This frame of a small position servo, 40.5 × 20 mm in plan, stands between two covers and carries the motor, angle sensor and gear axes; 200,000 are needed a year. Heights run from its lower edge and lengths from its middle: the motor (16 mm across, 16.5 long, 5 mm nose, two M1.6 holes 10 mm apart) hangs at −10.7 with its face at 18.4, its 3.5 mm pinion ends at 22.5, and a 15.6 mm wheel at −1.7 meshes with it at 20.6 to 21.6. Gear pins of 1.5 mm have their lower ends at 18.7 (at −1.7) and 24.7 (above the motor, inside a gear with a 7 mm hollow), while at 9.7 a 5.5 mm output bore, from 22.2 up and loaded sideways by 75 N, turns round a sensor's 3.5 mm shaft (body 11 × 10 × 4.2 mm, top at 16). The upper cover starts at 21.8, and four 2 mm screws pass at ±17.9, ±7.65. A circuit board 17 mm wide, its top at 1.5, joins motor and sensor into one drive unit; the sensor's collar is 4.8 mm across and 2.2 high. The lead leaves through the end wall at +20.25 in a rubber strain relief, whose neck is 5.6 mm wide and 3.4 high with its middle at 0.5. Under the 15.6 mm wheel a ring of 3.1 mm bore reaches down to 20.3, and the gear above the motor is 15.3 mm across, from 22 up.

Every axis has to hold its place against the others, so one moulding carries all the lower seats. Glass-filled PBT takes up little moisture and keeps the centres steady; injection moulding suits 200,000 a year.

A 1.2 mm deck divides the motor's room from the gears. The motor's nose sits in a full round 5.02 mm seat. Above it stands a 6.4 mm tower, cut open toward the wheel so that its rim reaches the pinion, and the tower's top grips the second pin. The pin seats are 1.49 mm, 0.01 mm tight.

The output turns on a hollow boss of 5.44 mm, which lets the sensor's shaft through. Over about 2.4 mm of contact, 75 N gives 75 / (5.44 × 2.4) = 6 MPa. Below it, four fences stop the sensor's body from turning and two hooks snap under it with 0.2 mm of room.

The screw holes are narrowest at mid-height, 2.2 mm, and widen toward both ends, so that steel pins from both sides can form them. The outer walls are 1.1 mm up to the deck and about 1.7 mm above it, with 0.5° of draft outside.

The model, in CadQuery:

```python
"""Middle case. Heights here count from the underside of the lower cover, 2.5 mm below this part's lower edge."""

from math import radians, tan
import cadquery as cq

CASE_L = 40.5
CASE_W = 20
CASE_R = 0.9
LOWER_SEAM, UPPER_SEAM = 2.5, 24.3
DRAFT, STEEP_DRAFT, SHUT_OFF = 0.5, 2, 3  # the last where steel closes on steel
WALL = 1.1
ROOM_L, ROOM_W = CASE_L - 2 * WALL, CASE_W - 2 * WALL
LIP_T, LIP_H, LIP_PLAY, LIP_GAP = 0.7, 0.6, 0.1, 0.8  # locating lips at the upper seam
LEAD_IN, ROOT_R = 0.3, 0.4  # mouths of holes, and inside corners
JOURNAL_PLAY = 0.06
PILOT_PLAY = 0.02
SLIP_PLAY = 0.12
PIN_FIT = 0.01
PUSH_FIT = 0.04
SCREW_X, SCREW_Y = 17.9, 7.65
SCREW_PLACES = [(i * SCREW_X, j * SCREW_Y) for i in (-1, 1) for j in (-1, 1)]
COLUMN_R = 1.95  # corner columns round the screws
STAGE_1 = 0.3, 9, 51, 0.4, 0.3  # module, pinion teeth, wheel teeth, pinion's profile shift, backlash in modules
STAGE_4 = 0.4, 16, 41, 0.2, 0.07  # the play of the output's journal lets this mesh open further
OUTPUT_X = 9.7
CENTRE_X = OUTPUT_X - STAGE_4[0] * (STAGE_4[1] + STAGE_4[2]) / 2
MOTOR_X = CENTRE_X - STAGE_1[0] * (STAGE_1[1] + STAGE_1[2]) / 2
PIN_D = 1.5
CENTRE_PIN_L = 14
SECOND_PIN_L = 8
PIN_TOP = 35.2
PIN_SEAT = PIN_D - PIN_FIT
SOCKET_D, THRUST_D, END_PLAY = 3.6, 2.8, 0.05  # the pins' bosses, their thrust faces, and the play at each
FIRST_Z = 23.1
OUTPUT_END_PLAY = 0.2
SKIRT_Z = 24.7
JOURNAL_BORE = 5.5
DECK_Z, DECK_TOP, MOTOR_Z, MOTOR_SEAT_D, MOTOR_EAR_W = 21.4, 22.6, 20.9, 7.6, 3.8
TOWER_D, TOWER_BORE, TOWER_CEILING, TOWER_ROOF, TOWER_TOP, WINDOW_X = 6.4, 4.3, 26.5, 27.4, 29.35, 0.8
PEDESTAL_D, JOURNAL_D, JOURNAL_TOP, POT_SEAT_D = 6.6, JOURNAL_BORE - JOURNAL_PLAY, 27.5, 7
DECK_RIB_T, DECK_RIB_PITCH, WHEEL_BAY_R, WHEEL_BAY_W, PIN_FLOOR_T = 1, 5.2, 8, 5.6, 0.8
CRADLE_Z, CRADLE_T, CRADLE_ARC, FENCE_Z, FENCE_L, FENCE_PITCH = 14, 1, 100, 16, 1.8, 7.6
HOOK_W, HOOK_T, HOOK_PLAY, BARB, BARB_LAND, BARB_RAMP = 3, 0.8, 0.05, 0.4, 0.3, 1  # the hooks bend by 1% as the potentiometer passes
RAIL_X, RAIL_Y, RAIL = 12, 8.4, (0.8, 1.6)
MOTOR_D = 16
MOTOR_L = 16.5
MOTOR_EDGE_R = 0.8
MOTOR_NOSE_D = 5
MOTOR_HOLE_Y = 5
MOTOR_GAP = 0.4  # air between the motor's plastic end cap and the board, set by the soldering jig
POT_W = 10
POT_H = 4.2
POT_TOP = 18.5
POT_COLLAR_D = 4.8
POT_COLLAR_H = 2.2
POT_SHAFT_D = 3.5
CATCH_PLAY = 0.2  # under the potentiometer's body, for the hooks' barbs to snap into
CATCH_Z = POT_TOP - POT_H - CATCH_PLAY
SEAT_PLAY = 0.15
BOARD_TOP = MOTOR_Z - MOTOR_L - MOTOR_GAP
CASE_SCREW = (2, 28, 3.4, 1.2, 2)
MOTOR_SCREW = (1.6, 3, 3.2, 1.3, 1.6)
MOTOR_SCREW_Z = 22.3
MOTOR_SCREW_PLACES = [(MOTOR_X, way * MOTOR_HOLE_Y) for way in (-1, 1)]
SCREW_PLAY = 0.2
RELIEF_Z = 3
RELIEF_NECK_W = 5.6
NOTCH_H = 2.9  # closing the case squeezes the relief's neck onto the wires


def lean(height, angle=DRAFT):
    """What a drafted wall gives way over a height."""
    return height * tan(radians(angle))


def level(z, x=0):
    """The horizontal plane at height z, with its origin at x."""
    return cq.Workplane("XY", origin=(x, 0, z))


def side_view(*points, x=0):
    """An outline in the long centre plane, from (x, z) or (radius, z) points."""
    return cq.Workplane("XZ", origin=(x, 0, 0)).polyline(points).close()


def turned(*points, x=0):
    """Revolves (radius, z) points about the upright axis at x."""
    return side_view(*points, x=x).revolve(360, (0, 0, 0), (0, 1, 0))


def bore(d, mouth, end, x=0):
    """A round hole from the height mouth to the height end, with a lead-in."""
    way, r = 1 if end > mouth else -1, d / 2
    return turned((0, mouth), (r + LEAD_IN / 2, mouth), (r, mouth + way * LEAD_IN), (r, end), (0, end), x=x)


def notched(length, width, corner_r, notch_r):
    """A rectangle whose corners give way to the four case screws."""
    return (
        cq.Sketch()
        .rect(length, 2 * (SCREW_Y - notch_r))
        .rect(2 * (SCREW_X - notch_r), width)
        .clean()
        .vertices("not (<X or >X or <Y or >Y)")
        .fillet(notch_r)
        .reset()
        .vertices("<X or >X or <Y or >Y")
        .fillet(corner_r)
        .reset()
    )


def lips(gap, end):
    """Four strips that stand inside the next moulding's walls; the one at the end -1 or 1 has a gap."""
    x, y = (ROOM_L - 2 * LIP_PLAY - LIP_T) / 2, (ROOM_W - 2 * LIP_PLAY - LIP_T) / 2
    return (
        cq.Sketch()
        .push([(0, -y), (0, y)])
        .rect(2 * (SCREW_X - COLUMN_R - LIP_GAP), LIP_T)
        .reset()
        .push([(-x, 0), (x, 0)])
        .rect(LIP_T, 2 * (SCREW_Y - COLUMN_R - LIP_GAP))
        .reset()
        .push([(end * ROOM_L / 2, 0)])
        .rect(4 * LIP_T, gap, mode="s")
        .reset()
    )


def pinion_room():
    """The half section of the motor nose's full round seat and of the room above it."""
    seat_r, room_r = (MOTOR_NOSE_D + PILOT_PLAY) / 2, TOWER_BORE / 2
    return ((0, MOTOR_Z), (seat_r + LEAD_IN / 2, MOTOR_Z), (seat_r, MOTOR_Z + LEAD_IN), (seat_r, DECK_TOP),
            (room_r + lean(TOWER_CEILING - DECK_TOP, SHUT_OFF), DECK_TOP + LEAD_IN), (room_r, TOWER_CEILING), (0, TOWER_CEILING))


def hook_windows():
    """The openings through the deck over the barbs of the potentiometer's hooks."""
    window = level(CATCH_Z, OUTPUT_X)
    for rise in (0, DECK_TOP - CATCH_Z):
        outer, inner = POT_W / 2 + HOOK_PLAY + lean(rise), POT_W / 2 - 2 * BARB - lean(rise, SHUT_OFF)
        window = (
            window.workplane(offset=rise)
            .moveTo(0, (outer + inner) / 2)
            .rect(HOOK_W + 2 * lean(rise, SHUT_OFF), outer - inner)
        )
    return window.loft(ruled=True).mirror("XZ", union=True)


def hooks():
    """Two arms that hang from the deck and snap under the potentiometer's body."""
    catch, side = CATCH_Z, POT_W / 2 + HOOK_PLAY
    tip, point = catch - BARB_LAND - BARB_RAMP, POT_W / 2 - BARB
    arms = (
        cq.Workplane("YZ", origin=(OUTPUT_X, 0, 0))
        .polyline([(side + lean(DECK_Z - catch), DECK_Z), (side, catch), (point, catch), (point + lean(BARB_LAND, STEEP_DRAFT), catch - BARB_LAND),
                   (side + 0.1, tip), (side + HOOK_T, tip), (side + HOOK_T + lean(DECK_Z - tip, 2 * DRAFT), DECK_Z)])
        .close()
        .extrude(HOOK_W, both=True)
        .mirror("XZ", union=True)
    )
    root, end = HOOK_W / 2 + lean(DECK_Z - catch), HOOK_W / 2 - lean(catch - tip)
    return arms.intersect(
        side_view((-root, DECK_Z), (-end, tip), (end, tip), (root, DECK_Z), x=OUTPUT_X).extrude(CASE_W, both=True)
    )


# The tower houses the motor pinion and carries the second pin; it is open toward the first gear
tower = (
    turned((0, DECK_TOP), (TOWER_D / 2, DECK_TOP), (TOWER_D / 2 - lean(TOWER_ROOF - DECK_TOP), TOWER_ROOF), (0, TOWER_ROOF), x=MOTOR_X)
    .intersect(
        side_view((-TOWER_D, DECK_TOP), (WINDOW_X, DECK_TOP), (WINDOW_X - lean(TOWER_ROOF - DECK_TOP, STEEP_DRAFT), TOWER_ROOF),
                  (-TOWER_D, TOWER_ROOF), x=MOTOR_X)
        .extrude(TOWER_D, both=True)
    )
    .union(turned((0, TOWER_CEILING), (TOWER_BORE / 2, TOWER_CEILING), (SOCKET_D / 2, TOWER_TOP), (0, TOWER_TOP), x=MOTOR_X))
)

case = (
    level(LOWER_SEAM)
    .placeSketch(cq.Sketch().rect(CASE_L, CASE_W).vertices().fillet(CASE_R).reset())
    .extrude(UPPER_SEAM - LOWER_SEAM, taper=DRAFT)
)

# Room for the drive unit, and the sunk deck with its lips and ribs; a bay in the rim clears the second gear
room = (
    level(LOWER_SEAM)
    .placeSketch(notched(ROOM_L, ROOM_W, 2 * ROOT_R, COLUMN_R))
    .extrude(DECK_Z - LOWER_SEAM, taper=DRAFT)
    .faces(">Z")
    .edges()
    .fillet(ROOT_R)
)
inset = 2 * (LIP_PLAY + LIP_T)
case = (
    case.cut(room)
    .cut(level(DECK_TOP).placeSketch(notched(ROOM_L - inset, ROOM_W - inset, ROOT_R, COLUMN_R)).extrude(UPPER_SEAM - DECK_TOP))
    .cut(level(DECK_TOP, MOTOR_X).circle(WHEEL_BAY_R).extrude(UPPER_SEAM - DECK_TOP))
    .union(level(UPPER_SEAM).placeSketch(lips(WHEEL_BAY_W, -1)).extrude(LIP_H, taper=STEEP_DRAFT))
    .union(
        level(DECK_TOP, OUTPUT_X)
        .rarray(DECK_RIB_PITCH, 1, 2, 1)
        .rect(DECK_RIB_T, ROOM_W - inset)
        .extrude(UPPER_SEAM - DECK_TOP)
    )
)

# Motor's seat with its two screw holes, and the tower
motor_seat = (
    level(MOTOR_Z, MOTOR_X)
    .circle(MOTOR_SEAT_D / 2)
    .extrude(DECK_Z - MOTOR_Z)
    .union(level(MOTOR_Z, MOTOR_X).slot2D(2 * MOTOR_HOLE_Y + MOTOR_EAR_W, MOTOR_EAR_W, 90).extrude(DECK_Z - MOTOR_Z))
)
case = (
    case.union(motor_seat)
    .union(tower)
    .cut(turned(*pinion_room(), x=MOTOR_X))
    .copyWorkplane(level(DECK_TOP))
    .pushPoints(MOTOR_SCREW_PLACES)
    .cboreHole(MOTOR_SCREW[0] + SCREW_PLAY, MOTOR_SCREW[2] + SCREW_PLAY, DECK_TOP - MOTOR_SCREW_Z, DECK_TOP - MOTOR_Z)
    .cut(bore(PIN_SEAT, TOWER_TOP, PIN_TOP - SECOND_PIN_L, MOTOR_X))
)

# Motor cradle, and over it the centre pin's boss, which also centres the first gear until the pin is in
cradle_r, give = MOTOR_D / 2 + SEAT_PLAY, lean(DECK_Z - CRADLE_Z)
cradle = (
    side_view((cradle_r - MOTOR_EDGE_R, DECK_Z), (cradle_r - MOTOR_EDGE_R * 0.7, MOTOR_Z), (cradle_r, MOTOR_Z - MOTOR_EDGE_R * 0.7),
              (cradle_r + give, CRADLE_Z + 0.5), (cradle_r + give + 0.2, CRADLE_Z),
              (cradle_r + give + CRADLE_T, CRADLE_Z), (cradle_r + 2 * give + CRADLE_T, DECK_Z), x=MOTOR_X)
    .revolve(CRADLE_ARC, (0, 0, 0), (0, 1, 0))
    .rotate((MOTOR_X, 0, 0), (MOTOR_X, 0, 1), -CRADLE_ARC / 2)
)
first_seat, pin_floor = FIRST_Z - END_PLAY, PIN_TOP - CENTRE_PIN_L
case = (
    case.union(cradle)
    .union(turned((0, DECK_TOP), (THRUST_D / 2 + 0.1, DECK_TOP), (THRUST_D / 2, first_seat), (0, first_seat), x=CENTRE_X))
    .union(turned((0, pin_floor - PIN_FLOOR_T), (PIN_D / 2, pin_floor - PIN_FLOOR_T), (SOCKET_D / 2 - 0.2, MOTOR_Z + 0.2),
                  (SOCKET_D / 2, DECK_Z), (0, DECK_Z), x=CENTRE_X))
    .cut(bore(PIN_SEAT, first_seat, pin_floor, CENTRE_X))
)

# Hollow boss for the output gear, and under it the potentiometer's seat
shoulder = SKIRT_Z - OUTPUT_END_PLAY
collar_top = POT_TOP + POT_COLLAR_H + SEAT_PLAY
case = (
    case.union(
        turned((0, POT_TOP), (POT_SEAT_D / 2, POT_TOP), (POT_SEAT_D / 2 + 0.1, DECK_Z), (PEDESTAL_D / 2, DECK_Z), (PEDESTAL_D / 2, DECK_TOP),
               (PEDESTAL_D / 2 - 0.1, shoulder), (JOURNAL_D / 2, shoulder), (JOURNAL_D / 2, JOURNAL_TOP - LEAD_IN),
               (JOURNAL_D / 2 - LEAD_IN / 2, JOURNAL_TOP), (0, JOURNAL_TOP), x=OUTPUT_X)
    )
    .cut(bore(POT_COLLAR_D + SLIP_PLAY, POT_TOP, collar_top, OUTPUT_X))
    .cut(turned((0, collar_top), (POT_COLLAR_D / 2, collar_top), (POT_SHAFT_D / 2 + 0.2, collar_top + 1),
                (POT_SHAFT_D / 2 + 0.1, JOURNAL_TOP), (0, JOURNAL_TOP), x=OUTPUT_X))
)

# Four fences grip the potentiometer's sides against turning, and two hooks keep it up on its seat
fence_h = DECK_Z - FENCE_Z
fences = (
    level(FENCE_Z, OUTPUT_X)
    .center(FENCE_PITCH / 2, (POT_W - PUSH_FIT - 2 * lean(DECK_Z - POT_TOP) + CRADLE_T) / 2)
    .rect(FENCE_L - 2 * lean(fence_h), CRADLE_T - 2 * lean(fence_h))
    .workplane(offset=fence_h)
    .rect(FENCE_L, CRADLE_T)
    .loft(ruled=True)
    .faces("<Z")
    .edges("<Y")
    .chamfer(LEAD_IN)
    .mirror("XZ", union=True)
    .mirror("YZ", (OUTPUT_X, 0, 0), union=True)
)
case = case.union(fences).union(hooks()).cut(hook_windows())

# Rails that hold the board down
rail_h = DECK_Z + ROOT_R - BOARD_TOP
rails = (
    level(BOARD_TOP, RAIL_X)
    .center(0, RAIL_Y)
    .rect(*RAIL)
    .workplane(offset=rail_h)
    .rect(RAIL[0] + 2 * lean(rail_h), RAIL[1] + 2 * lean(rail_h))
    .loft(ruled=True)
    .mirror("XZ", union=True)
)
case = case.union(rails)

# Screw holes and the notch for the strain relief
waist, half = (CASE_SCREW[0] + SCREW_PLAY) / 2, (UPPER_SEAM - LOWER_SEAM) / 2
screw_hole = turned((0, LOWER_SEAM), (waist + lean(half), LOWER_SEAM), (waist, LOWER_SEAM + half),
                    (waist + lean(half), UPPER_SEAM), (0, UPPER_SEAM))
for x, y in SCREW_PLACES:
    case = case.cut(screw_hole.translate((x, y, 0)))
case = case.cut(level(RELIEF_Z, CASE_L / 2 - WALL / 2).box(2 * WALL, RELIEF_NECK_W, NOTCH_H))

result = case
```
